- Sits on a 3 kW servomotor and drives a robot's base gear.
- Datum: the motor's mounting face. Shaft 22 mm, 55 long, with a 6 mm key standing 2.5 proud, from 14 to 52 mm.
- Wheel: module 2, 84 teeth, 108 mm away, teeth from 41 to 57 mm.
- The motor's spigot takes the first 6 mm.
- It goes in and out with the motor, through a 56 mm bore.
- 19 N m peak, 4070 rpm, reversing; grease.
- It must not be hammered or pressed onto the shaft, because the encoder sits behind it.
- Quantity: 300 a year.

A 108 mm centre distance with 84 teeth of module 2 leaves 24 teeth here. The tips measure 52 mm and pass the 56 mm bore.

The toothed part is 18 mm wide, 1 mm more than the wheel at each end, so small errors in height cost no contact. A 38 mm hub brings the length to 40 mm and covers most of the key: 19/0.011 = 1730 N on 2.5 × 31 mm is 22 MPa.

The bore slides on. An M5 set screw through the hub bears on the key and holds the pinion endwise, so nothing is forced over the shaft. Between keyway and tooth root 7 mm of steel remains.

The blank is turned from 16MnCr5, hobbed and broached. The teeth are case-hardened against wear; the hub stays soft, so its thread does not turn brittle.

The model, in CadQuery:

```python
"""J1 pinion. z = 0 is its toothed end, 58 mm from the motor's mounting face; +Z points back to the motor, so the hub ends 18 mm from that face."""

import math
import cadquery as cq

LEAD = 0.5  # lead-in of seats and spigots


def polar(radius, angle):
    return radius * math.cos(math.radians(angle)), radius * math.sin(math.radians(angle))


MOTOR_SHAFT = 22  # diameter
MOTOR_KEY = (6, 2.5)  # width, height over the shaft
J1_MODULE = 2
J1_PINION_TEETH = 24
J1_GEAR_FACE = 16
J1_PINION_HUB = (38, 40)


def backlash(module):
    return 0.04 * module


def tooth_half(module, teeth, r):
    """Half the angle that an involute tooth takes at radius r."""
    involute = lambda a: math.tan(a) - a
    pitch, pressure = module * teeth / 2, math.radians(20)
    return (math.pi * module / 2 - backlash(module)) / (2 * pitch) + involute(pressure) - involute(math.acos(min(pitch * math.cos(pressure) / r, 1)))


def tooth_gap(module, teeth, start, end):
    """A gap of a spur gear, on +X."""
    pitch = module * teeth / 2
    radii = [pitch + module * k for k in (-1.25, -0.8, -0.4, 0, 0.5, 1.05)]
    left, right = [[polar(r, way * math.degrees(math.pi / teeth - tooth_half(module, teeth, r))) for r in radii] for way in (1, -1)]
    return (
        cq.Workplane("XY", origin=(0, 0, start))
        .spline(right)
        .lineTo(radii[-1] + module, 0)
        .lineTo(*left[-1])
        .spline(left[::-1])
        .close()
        .extrude(end - start)
    )


def tip(module, teeth):
    return module * (teeth + 2)


tip_r = tip(J1_MODULE, J1_PINION_TEETH) / 2
gear_end = J1_GEAR_FACE + 2
hub_r, hub_end = J1_PINION_HUB[0] / 2, J1_PINION_HUB[1]
bore_r = MOTOR_SHAFT / 2

# The turned blank, each outer corner chamfered
pinion = (
    cq.Workplane("XZ")
    .polyline([
        (bore_r + LEAD, 0),
        (tip_r - LEAD, 0),
        (tip_r, LEAD),
        (tip_r, gear_end - LEAD),
        (tip_r - LEAD, gear_end),
        (hub_r, gear_end),
        (hub_r, hub_end - LEAD),
        (hub_r - LEAD, hub_end),
        (bore_r + LEAD, hub_end),
        (bore_r, hub_end - LEAD),
        (bore_r, LEAD),
    ])
    .close()
    .revolve(360, (0, 0, 0), (0, 1, 0))
)

# Set screw hole, tapped from the hub's side into the keyway
pinion = pinion.cut(cq.Workplane("YZ", origin=(0, 0, hub_end - 10)).circle(5 / 2).extrude(hub_r))

# Tooth gaps; a tooth points along +X
gap = tooth_gap(J1_MODULE, J1_PINION_TEETH, -1, J1_GEAR_FACE + 3)
for k in range(J1_PINION_TEETH):
    pinion = pinion.cut(gap.rotate((0, 0, 0), (0, 0, 1), (k + 0.5) * 360 / J1_PINION_TEETH))

# Keyway
keyway = cq.Workplane("XY", origin=(0, 0, -1)).box(
    bore_r + MOTOR_KEY[1] + 0.3, MOTOR_KEY[0], hub_end + 2, centered=(False, True, False)
)

result = pinion.cut(keyway)
```
